There's a spare earthing screw on the side of the robot arm's foot, and it needs a neat cover that comes off when a site wants to connect a bonding lead. Volume is 300 a year.

The foot is a round post of 190 diameter on a square flange whose edge is 102 from the axis, with a 2 mm fillet where they meet. The earthing screw points straight out at that edge, 10 above the flange, and its M5 button head stands 2.75 off the post. The flange has two M3 threads, 8 deep, at 96.5 from the axis and 37 to each side. The post stays straight for 43 above the flange. Expect dust, wiping and the odd knock, but no load.

Only about 7 mm lie between the post and the flange's edge, and the back has to follow a cylinder with a fillet at its foot. That shape is awkward to mill and too small a run for a mould, so it is sintered in PA12.

The cover is 84 wide and 24 high, flush with the flange's edge and well under the 43 where the post stops being straight. Its back is cut to 190.8, which gives 0.4 of play, and flares at the bottom to clear the fillet.

The middle is hollowed 44 wide and 21 high, with a 1.5 front wall. That leaves nearly 3 mm in front of the screw's head. The ends stay solid round the M3 screws, whose heads sit at the bottom of deep holes, 6 above the flange. M3 x 12 screws then reach 6 into the threads. The upper edges are rounded by 2.

The part in CadQuery (millimetres):

```python
"""Earth cover."""

import cadquery as cq

ADAPTER = 204
FOOT_D, FOOT_BLEND = 190, 2
LUG_W, LUG_H, LUG_OUT = 84, 24, ADAPTER / 2
CLEAR = {3: 3.4, 4: 4.5, 5: 5.5, 6: 6.6, 8: 9, 10: 11, 12: 13.5}
COUNTERBORE = {3: 6, 4: 8, 5: 10, 6: 11, 8: 15, 10: 18, 12: 20}

LUG_SCREWS = [(5.5 - LUG_OUT, s * (LUG_W / 2 - 5)) for s in (-1, 1)]


def make_earth_cover():
    cover = (
        cq.Workplane("XY")
        .box(LUG_OUT - 60, LUG_W, LUG_H, centered=(False, True, False))
        .translate((-LUG_OUT, 0, 0))
        .edges("|Z")
        .fillet(3)
        .faces(">Z")
        .edges()
        .fillet(2)
    )
    pocket = (
        cq.Workplane("XY")
        .box(LUG_OUT - 1.5 - 60, 2 * 22, LUG_H - 3, centered=(False, True, False))
        .translate((1.5 - LUG_OUT, 0, 0))
        .edges("|Z")
        .fillet(2)
    )
    r = FOOT_D / 2 + 0.4
    foot = (
        cq.Workplane("XZ")
        .polyline([(0, 0), (r + FOOT_BLEND, 0), (r, FOOT_BLEND), (r, 1.5 * LUG_H), (0, 1.5 * LUG_H)])
        .close()
        .revolve(360, (0, 0, 0), (0, 1, 0))
    )
    return (
        cover.cut(pocket)
        .cut(foot)
        .copyWorkplane(cq.Workplane("XY", origin=(0, 0, LUG_H)))
        .pushPoints(LUG_SCREWS)
        .cboreHole(CLEAR[3], COUNTERBORE[3], LUG_H - 6)
    )


result = make_earth_cover()
```
